This cover takes air from two hoses and shares it out to a twin-cylinder rotary actuator. x runs from the centreline, y from the body's underside, z outward from the joint face.

The body measures 78 x 37 mm, both broad faces being mounting faces, with M6 threads at (0, 31.5) and (±33.5, 5.5). Screw heads are 10 x 6 mm. A plate 3.3 mm thick, 73.6 x 32.8 mm, lies between cover and body, flush with the joint and centred on (0, 18.5); two ears, from x = ±25.2 to ±36.8, rise to y = 36.2. An M2 screw at (0, 16.8) holds it.

The plate has air holes at (±21.2, 16.8) and (±30.7, 31.5). Each port feeds the lower hole on its own side and the upper one on the other. A cord 1 x 1.6 mm seals round the air's path.

Ports are G 1/8 at (±23.5, 18.5). Round 4 mm switches and their leads pass along both sides at x = ±36.7, y = 12 and 25, where the plate stands back below its ears. Air is at 10 bar; 92 cm³/s is the most we want to pass freely. Yearly need: 5,000.

The two air paths must change sides without crossing. One channel therefore runs above the middle and the other below it, both open towards the plate. Open channels come straight out of a die, so the cover is die cast in A380 with drafted walls, and only its joint, outer and sealing faces, ports and holes are machined. Straight walls would drag in the die, so the seal groove and the first 1.2 mm of the channels are cast with 3° a side too. That narrows the channels by 0.13 mm at that depth and leaves them 2.8 mm² there, against 1.8 mm² in the orifices that feed them. The groove is then milled to its full 1.6 mm, which takes at most 0.06 mm off each wall.

The channels are 2.4 mm wide at the mouth. Near the ports they are only 1.2 mm deep, because the 10.2 mm port holes leave 1.3 mm of metal there. Clear of the ports they go down to 7 mm. A 1.5 mm orifice through that thin web feeds each channel. It passes 92 cm³/s at only 52 m/s and throttles faster flow more and more.

A groove 1.6 x 1.2 mm squeezes the cord by 25%. Notches 6.5 mm deep sink the screw heads by 0.5 mm. Side grooves 4.3 mm high let the 4 mm switches and their leads through. At 77.6 x 36.2 mm the cover stays inside the mounting faces.

The part in build123d (millimetres):

```python
"""Port cover."""

from math import radians, tan
from build123d import *

SIDES = (1, -1)  # right (port B), left (port A), seen from outside
LEAD_IN = 0.3  # chamfer at the mouths of threads and seats
TAP_RUNOUT = 1.55  # pitches of drilled hole under a blind thread
M2 = (2, 0.4)
PORT_THREAD = (9.728, 0.907)
WIDTH = 78
HEIGHT = 37
AXIS_Z = HEIGHT / 2
PASSAGE_X, PASSAGE_Z = WIDTH / 2 - 8.3, HEIGHT - 5.5  # the plate's upper air holes
SWITCH_X = 36.7
SWITCH_PITCH = 13
SWITCH_D = 4.3
COVER_T, COVER_W, COVER_H, COVER_CORNER, COVER_EDGE = 16, 77.6, 36.2, 1, 0.4  # the cover stands back from both mounting faces
COVER_BREAK = 0.25  # the tumbled edge of the milled outer face
OUTER_DRAFT, INNER_DRAFT = 1.2, 3
SCREW_INSET, SCREW_HOLE_D = 5.5, 6.4  # hole to ISO 273 fine
SCREW_X = WIDTH / 2 - SCREW_INSET
NOTCH_W, NOTCH_DEPTH = 11.7, 6.5
GROOVE_W = 1.6
GROOVE_DEPTH = 1.2
PLATE_T, WINDOW_DEPTH = 3.3, 4.5
PLATE_W, PLATE_PLAY = 73.6, 0.4
PLATE_H = 32.8
RIM_CORNER = 4.2
TAB_FROM, TAB_TOP, TAB_H = 25.2, 36.2, 8.8  # the plate's ears lie in windows of the cover's rim
TAB_X, TAB_W = (PLATE_W / 2 + TAB_FROM) / 2, PLATE_W / 2 - TAB_FROM
LEAD_CORNER = 1.6  # of the grooves that pass the switches and their leads
PORT_X, PORT_DRILL_D, PORT_THREAD_DEPTH, PORT_DEPTH = 23.5, 8.8, 8.8, 10.2  # 7.4 of full thread and a bottoming tap's lead, for ISO 16030 studs
ORIFICE_D = 1.5  # the orifices cap the speed
FEED_X, FEED_Z = 21.2, 16.8
CHANNEL_W, CHANNEL_DEPTH, CHANNEL_PITCH, CHANNEL_BEND = 2.4, 1.2, 6.2, 3
DEEP_CORE, DEEP_END = 7, 5  # channels and pockets go this deep, but not round the ports
PORT_CORES = [(9.8, FEED_Z, 12.8, CHANNEL_W), (12.5, 31, 13, 5.5), (12, 4.3, 22, 2.6), (33.8, AXIS_Z, 2.8, 6)]  # each side: x, y, width, height
PLATE_THREAD_DEPTH = 5.2
PASSAGES = [(side * PASSAGE_X, PASSAGE_Z) for side in SIDES]
COVER_SCREWS = [(0, HEIGHT - SCREW_INSET), *((side * SCREW_X, SCREW_INSET) for side in SIDES)]
PORTS = [(side * PORT_X, AXIS_Z) for side in SIDES]
FEEDS = [(side * FEED_X, FEED_Z) for side in SIDES]
PLATE_SCREW = (0, FEED_Z)
OVER, UNDER, OUTSIDE, INSIDE = FEED_Z + CHANNEL_PITCH, FEED_Z - CHANNEL_PITCH, FEED_X + CHANNEL_PITCH, FEED_X - CHANNEL_PITCH
CHANNEL_A = [FEEDS[1], (-FEED_X, OVER), (PASSAGE_X - PASSAGE_Z + OVER, OVER), PASSAGES[0]]
CHANNEL_B = [FEEDS[0], (FEED_X, UNDER + CHANNEL_BEND), (FEED_X - CHANNEL_BEND, UNDER), (CHANNEL_BEND - OUTSIDE, UNDER),
             (-OUTSIDE, UNDER + CHANNEL_BEND), (-OUTSIDE, PASSAGE_Z - PASSAGE_X + OUTSIDE), PASSAGES[1]]
DEEP_RUNS = [[(-INSIDE, OVER), (INSIDE, OVER)], [(PASSAGE_X - DEEP_END, PASSAGE_Z - DEEP_END), PASSAGES[0]],  # where they are clear of the ports
             [(FEED_X - CHANNEL_BEND / 2, UNDER + CHANNEL_BEND / 2), *CHANNEL_B[2:4]], [(-OUTSIDE, PASSAGE_Z - DEEP_END), *CHANNEL_B[5:]]]
MIDDLE_FIELD = [(-INSIDE, FEED_Z), (INSIDE, FEED_Z)]


def lean(height):
    """How far a cover's sides have drawn in at that height over the joint face."""
    return height * tan(radians(OUTER_DRAFT))


def inner_lean(depth):
    """How far a cast pocket's walls have drawn in at that depth."""
    return depth * tan(radians(INNER_DRAFT))


def tapped_hole(thread, depth):
    """A blind tapped hole with its lead-in, at the current locations."""
    d, pitch = thread
    CounterSinkHole(d / 2, d / 2 + LEAD_IN, depth, 90)
    Hole((d - pitch) / 2, depth + TAP_RUNOUT * pitch)


def tracks(paths, width):
    """Round-ended strips along the paths."""
    with BuildSketch() as strips:
        for path in paths:
            for start, end in zip(path, path[1:]):
                SlotCenterPoint((Vector(start) + Vector(end)) / 2, end, width)
    return strips.sketch


def plate_seal_band(width):
    """One web of cord round both channels and the field between them."""
    with BuildSketch() as band:
        add(tracks([CHANNEL_A, CHANNEL_B], CHANNEL_PITCH + width))
        with Locations(PLATE_SCREW):  # fills the gussets where the cords meet
            Rectangle(2 * FEED_X + CHANNEL_PITCH + width, 2 * CHANNEL_PITCH - 2 * CHANNEL_BEND)
            Rectangle(2 * FEED_X + CHANNEL_PITCH + width, CHANNEL_PITCH, align=(Align.CENTER, Align.MIN))
            Rectangle(OUTSIDE, 2 * CHANNEL_PITCH, align=(Align.MAX, Align.CENTER))
        add(tracks([CHANNEL_A, CHANNEL_B, MIDDLE_FIELD], CHANNEL_PITCH - width), mode=Mode.SUBTRACT)
    return band.sketch


def screw_notches(width):
    """Room round the three cover screws, open to the nearest edges."""
    with BuildSketch() as notches:
        with Locations(Vector(COVER_SCREWS[0]) + (0, width / 2)):
            SlotCenterToCenter(width, width, rotation=90)
        with Locations([(side * (SCREW_X + width), SCREW_INSET - width) for side in SIDES]):
            RectangleRounded(3 * width, 3 * width, width / 2)
    return notches.sketch


def lead_grooves():
    """The switch grooves as they run on through the port end."""
    with BuildSketch() as grooves:
        with Locations((0, AXIS_Z)), GridLocations(WIDTH, SWITCH_PITCH, 2, 2):
            RectangleRounded(WIDTH - 2 * SWITCH_X + SWITCH_D, SWITCH_D, LEAD_CORNER)
    return grooves.sketch


def from_outside(stock):
    """A cover's outer face as cast, looking in."""
    return Plane((0, 0, COVER_T + stock), (-1, 0, 0), (0, 0, -1))


def cover_block(stock=0):
    """The cover's outside without the side grooves; stock lies on the joint face and on the outer face."""
    with BuildPart() as block:
        with BuildSketch(Plane.XY.offset(-stock)), Locations((0, AXIS_Z)):
            RectangleRounded(COVER_W + 2 * lean(stock), COVER_H + 2 * lean(stock), COVER_CORNER)
        extrude(amount=COVER_T + 2 * stock, taper=OUTER_DRAFT)
        if not stock:
            fillet(block.edges().group_by(Axis.Z)[-1], COVER_BREAK)
        with BuildSketch(from_outside(stock)):
            add(screw_notches(NOTCH_W + 2 * inner_lean(stock)))
        extrude(amount=NOTCH_DEPTH + stock, taper=INNER_DRAFT, mode=Mode.SUBTRACT)
    return block.part


def port_block(stock=0):
    """The port cover's outside."""
    with BuildPart() as block:
        add(cover_block(stock))
        extrude(Plane.XY.offset(-stock) * lead_grooves(), COVER_T + 2 * stock, taper=-OUTER_DRAFT, mode=Mode.SUBTRACT)
    return block.part


def port_casting(stock=0, skim=0):
    """The port cover before its holes; skim is the stock on the floors of the pocket and the seal's groove."""
    floor, play = Plane.XY.offset(PLATE_T - skim), PLATE_PLAY + inner_lean(stock)
    with BuildPart() as casting:
        add(port_block(stock))
        with BuildSketch(Plane.XY.offset(-stock)) as pocket:
            with Locations((0, AXIS_Z)):
                Rectangle(PLATE_W + 2 * play, PLATE_H + 2 * play)
            with Locations([(side * TAB_X, HEIGHT) for side in SIDES]):
                Rectangle(TAB_W + 2 * play, AXIS_Z)
            fillet(pocket.vertices().group_by(Axis.Y)[0], RIM_CORNER)
            fillet([v for v in pocket.vertices() if abs(v.X) < TAB_FROM], COVER_EDGE)
        extrude(amount=PLATE_T - skim + stock, taper=INNER_DRAFT, mode=Mode.SUBTRACT)
        with BuildSketch(floor), Locations([(side * TAB_X, TAB_TOP) for side in SIDES]):  # the windows run on behind the ears
            Rectangle(TAB_W + 2 * (PLATE_PLAY - inner_lean(PLATE_T - skim)), TAB_H, align=(Align.CENTER, Align.MIN))
        extrude(amount=WINDOW_DEPTH - PLATE_T + skim, taper=INNER_DRAFT, mode=Mode.SUBTRACT)
        # The seal's groove is cast with draft, then milled straight along with its floor
        extrude(floor * plate_seal_band(GROOVE_W), GROOVE_DEPTH, taper=INNER_DRAFT if skim else 0, mode=Mode.SUBTRACT)
        extrude(floor * tracks([CHANNEL_A, CHANNEL_B], CHANNEL_W), CHANNEL_DEPTH + skim, taper=INNER_DRAFT, mode=Mode.SUBTRACT)
        with BuildSketch(floor):
            add(tracks(DEEP_RUNS, CHANNEL_W))
            for x, y, width, height in PORT_CORES:
                with Locations([(side * x, y) for side in SIDES]):
                    RectangleRounded(width, height, COVER_CORNER)
        extrude(amount=DEEP_CORE + skim, taper=INNER_DRAFT, mode=Mode.SUBTRACT)
    return casting.part


with BuildPart() as cover:
    add(port_casting())
    with Locations(Plane.XY.offset(COVER_T)), Locations(PORTS):
        CounterSinkHole(PORT_THREAD[0] / 2, PORT_THREAD[0] / 2 + LEAD_IN, PORT_THREAD_DEPTH, 90)
        Hole(PORT_DRILL_D / 2, PORT_DEPTH)
    with Locations(FEEDS):
        Hole(ORIFICE_D / 2)
    with Locations(COVER_SCREWS):
        Hole(SCREW_HOLE_D / 2)
    with Locations(Plane((*PLATE_SCREW, PLATE_T), z_dir=(0, 0, -1))):
        tapped_hole(M2, PLATE_THREAD_DEPTH)

result = cover.part
```
